- Front half of the rim of a round floor robot: it touches furniture first, and slides 4 back and 2.5 aside.
- Datum: its own axis at floor level, nose to −x, angles from +x.
- Outline continues the body's: radius 165 at z 21, leaning in by 3%, crest z 76.5 at radius 151.5.
- Body behind it, centred at x +2: deck edge radius 139, ledge top z 68, side walls from x 8.
- Retainer below, at z 21: six 2.2 screws on radius 160.2, at 98°, 128°, 156°, 204°, 232° and 262°.
- Bonded window: 2 thick, flush, z 38.5 to 66, ending at x −11.
- Bonded rub strip: 0.5 sunk, z 26 to 35, ending at x −10.
- Infrared boards look out at 135°, 180° and 225°, each through two spots 14 apart at z 59.5.
- Hit: 3.1 kg at 0.29 m/s, 0.13 J. 50,000 a year.

The gaps come first. The upper lip ends at radius 142.5, which leaves 5.5 to the deck's edge at the nose and 1.5 when it is pushed straight home. The least gap comes at 4 back and 2.5 aside: the bumper's axis then lies √(2² + 2.5²) = 3.2 from the body's, and of the 3.5 between the two radii the lip keeps only 0.3, obliquely ahead. Its hem stops at z 69, 1 above the ledge. The ends stop at x 0, 8 short of the body's side walls, so 4 remain when it is pushed home.

It is moulded in ABS, which takes knocks and needs no paint. The wall is 2.5, but 3.5 behind the window, so that 1.5 is left under the window's seat. Behind the rub strip 2.0 remain.

Six pillars run down inside the wall to the retainer's screws, with pilots 14 deep.

One slide at the nose forms both seats and the six openings for the infrared boards. It pulls straight ahead, so the seats' upper and lower edges slope. Inside both ends the wall leans 3.5 degrees, because the mould's halves shut there.

The part in FreeCAD (millimetres):

```python
"""Bumper."""

import math
import FreeCAD as App
import Part
from FreeCAD import Vector

SHELL = 2.5
WALL = 2.0
DRAFT, CORE_DRAFT = 1.0, 0.6
SMALL_PILOT = 1.75
SHUT_OFF = 3.5  # the lean of an edge along which the mould's halves shut
SIDES = (-1, 1)  # left, right
BODY_R, LEAN = 165.0, 0.03
SKIRT_Z = 21.0
EAVE_Z, CREST_Z, CREST_R, DISH_R, DECK_Z = 66.5, 76.5, 151.5, 126.0, 70.0
DECK_R = 139.0
DECK_HEM_Z = 66.0
BUMPER_R = 142.5
BUMPER_WALL = 3.5
BUMPER_RELIEF_X = -5.0  # from here to its ends, its inner face leans by SHUT_OFF
WINDOW_Z, WINDOW_END, WINDOW_T = (38.5, 66.0), -11.0, 2.0
BAND_END_R, BAND_SLOPE = 12.5, 0.35  # of window and rub strip: the largest radius of their ends, and the slope of their sunk edges
STRIP_Z = (26.0, 35.0)
STRIP_END = -10.0
STRIP_SUNK = 0.5
BUMPER_SCREW_R, BUMPER_SCREW_ANGLES = 160.2, (98, 128, 156, 204, 232, 262)
EYE_ANGLES = (135, 180, 225)
EYE_Z = 54.0
EYE_PITCH = 14.0


def polar(r, angle, x=0.0, y=0.0):
    return x + r * math.cos(math.radians(angle)), y + r * math.sin(math.radians(angle))


def radius_at(z):
    """The radius of the body's side, which leans in."""
    return BODY_R - (z - SKIRT_Z) * LEAN


def narrowing(z0, z1, draft):
    return abs(z1 - z0) * math.tan(math.radians(draft))


def hull(a, ra, b, rb, z):
    """The outline round two circles."""
    way = math.degrees(math.atan2(b[1] - a[1], b[0] - a[0]))
    turn = math.degrees(math.acos((ra - rb) / math.dist(a, b)))
    near = [Vector(*polar(ra, way + t, *a), z) for t in (turn, 180, -turn)]
    far = [Vector(*polar(rb, way + t, *b), z) for t in (-turn, 0, turn)]
    return Part.Wire([
        Part.Arc(*near).toShape(),
        Part.LineSegment(near[2], far[0]).toShape(),
        Part.Arc(*far).toShape(),
        Part.LineSegment(far[2], near[0]).toShape(),
    ])


def rise(points, z0, z1, draft=DRAFT):
    """A polygon, its corners anticlockwise, drawn at z0 and extruded to z1, narrowing by the draft."""
    foot = [Vector(x, y, z0) for x, y in points]
    up = Vector(0, 0, 1)
    inset = narrowing(z0, z1, draft)
    head = []
    for i, corner in enumerate(foot):
        before = up.cross(corner - foot[i - 1]).normalize()
        after = up.cross(foot[(i + 1) % len(foot)] - corner).normalize()
        head.append(corner + (before + after) * (inset / (1 + before.dot(after))) + up * (z1 - z0))
    return Part.makeLoft([Part.makePolygon([*ring, ring[0]]) for ring in (foot, head)], True, True)


def cone(r, z0, z1, draft, spot=(0, 0)):
    """A disc drawn at z0 and extruded to z1, narrowing by the draft."""
    tip = r - narrowing(z0, z1, draft)
    low, high = (r, tip) if z1 > z0 else (tip, r)
    return Part.makeCone(low, high, abs(z1 - z0), Vector(*spot, min(z0, z1)))


def pin(spot, z0, z1, d):
    """The room of a core pin whose root, at z0, is d across."""
    return cone(d / 2, z0, z1, CORE_DRAFT, spot)


def turned(points):
    """A solid of revolution about z, from (radius, z) corners."""
    outline = Part.makePolygon([Vector(r, 0, z) for r, z in [*points, points[0]]])
    return Part.Face(outline).revolve(Vector(0, 0, 0), Vector(0, 0, 1), 360)


BUMPER_SCREWS = [polar(BUMPER_SCREW_R, a) for a in BUMPER_SCREW_ANGLES]


def skin(inset=0.0):
    """The body as one turned solid: leaning side, rounded rim, crest and dished deck."""
    low = SKIRT_Z - inset
    side = [
        Vector(DISH_R, 0, DECK_Z - inset),
        Vector(0, 0, DECK_Z - inset),
        Vector(0, 0, low),
        Vector(radius_at(low) - inset, 0, low),
        Vector(radius_at(EAVE_Z) - inset, 0, EAVE_Z),
    ]
    rim_end = Vector(CREST_R + 4 - 0.24 * inset, 0, CREST_Z - 0.3 - 0.97 * inset)
    crest_end = Vector(CREST_R + 0.3 * inset, 0, CREST_Z - inset)
    rim = Part.Arc(side[-1], Vector(161.2 - 0.77 * inset, 0, 72.7 - 0.64 * inset), rim_end)
    crest = Part.LineSegment(rim_end, crest_end)
    dish = Part.Arc(crest_end, Vector(DECK_R + 0.24 * inset, 0, DECK_Z + 1.6 - 0.97 * inset), side[0])
    outline = Part.Wire([*Part.makePolygon(side).Edges, rim.toShape(), crest.toShape(), dish.toShape()])
    return Part.Face(outline).revolve(Vector(0, 0, 0), Vector(0, 0, 1), 360)


def band_ends(low, high, end):
    """A band's outline from the side, extruded across the body."""
    block = Part.makeBox(190 + end, 340, high - low + 0.4, Vector(-190, -170, low - 0.2))
    corners = [e for e in block.Edges if e.BoundBox.YLength > 1 and e.CenterOfMass.x > end - 1]
    return block.makeFillet(min((high - low) / 2, BAND_END_R), corners)


def band(heights, end, proud, sunk, play=0.0):
    """A band round the bumper with round ends; its edges slope, so that the slide comes away from its seat."""
    low, high = heights[0] - play, heights[1] + play
    ring = [
        (radius_at(low) - sunk, low + BAND_SLOPE * sunk),
        (radius_at(low), low),
        (radius_at(low) + proud, low + 0.5),
        (radius_at(high) + proud, high - 0.5),
        (radius_at(high), high),
        (radius_at(high) - sunk, high - BAND_SLOPE * sunk),
    ]
    return turned(ring).common(band_ends(low, high, end + play))


def eye_openings():
    """One for each emitter and each receiver."""
    openings = []
    for a in EYE_ANGLES:
        length = -10.5 * math.cos(math.radians(a))
        for s in SIDES:
            y = (BODY_R - 3) * math.sin(math.radians(a)) + s * EYE_PITCH / 2 * math.cos(math.radians(a))
            block = Part.makeBox(75, length, 10, Vector(-170, y - length / 2, EYE_Z + 0.5))
            openings.append(block.makeFillet(2, [e for e in block.Edges if e.BoundBox.XLength > 1]))
    return openings


def bumper_cone():
    """It lies within the bumper's wall, and comes to the surface inside both ends."""
    return cone(BODY_R - WALL, SKIRT_Z, CREST_Z, SHUT_OFF)


bumper = skin().cut(skin(SHELL))
step = WINDOW_Z[0] - 2.5
bumper = bumper.fuse(turned([
    (radius_at(step) - 1.5, step),
    (radius_at(step) - BUMPER_WALL, step),
    (radius_at(71.5) - BUMPER_WALL, 71.5),
    (radius_at(EAVE_Z) - 1.5, EAVE_Z),
])).removeSplitter()
bumper = bumper.fuse(turned([
    (BUMPER_R - 1, 69),
    (BUMPER_R + 1.7, 69),
    (BUMPER_R + 1.9, 72),
    (BUMPER_R - 1, 71.5),
])).removeSplitter()
bumper = bumper.cut(cone(BUMPER_R + 0.1, CREST_Z + 1, DECK_HEM_Z, DRAFT))
end = [(-10, 139), (0, 154), (0, 170), (-170, 170)]
bumper = bumper.common(rise([*end, *[(x, -y) for x, y in end[::-1]]], SKIRT_Z, 80))
relief = [(BUMPER_RELIEF_X, -170), (20, -170), (20, 170), (BUMPER_RELIEF_X, 170)]
bumper = bumper.cut(bumper_cone().common(rise(relief, SKIRT_Z, DECK_Z - 1)))

pillars = []
pillar_room = skin(1.5)
thinner = narrowing(76, SKIRT_Z, 0.52)
for a in BUMPER_SCREW_ANGLES:
    inner, outer = polar(BUMPER_SCREW_R, a), polar(BUMPER_SCREW_R + 2.5, a)
    foot = hull(inner, 2.7 - thinner, outer, 2.0 - thinner, SKIRT_Z)
    head = hull(inner, 2.7, outer, 2.0, 76)
    pillars.append(Part.makeLoft([foot, head], True, True).common(pillar_room))
bumper = bumper.fuse(pillars).removeSplitter()
bumper = bumper.cut([pin(spot, SKIRT_Z, SKIRT_Z + 14, SMALL_PILOT) for spot in BUMPER_SCREWS])
bumper = bumper.cut([
    band(WINDOW_Z, WINDOW_END, 0.2, WINDOW_T, 0.1),
    band(STRIP_Z, STRIP_END, 0.2, STRIP_SUNK, 0.05),
])
bumper = bumper.cut(eye_openings())

result = bumper.removeSplitter()
Part.show(result)
```
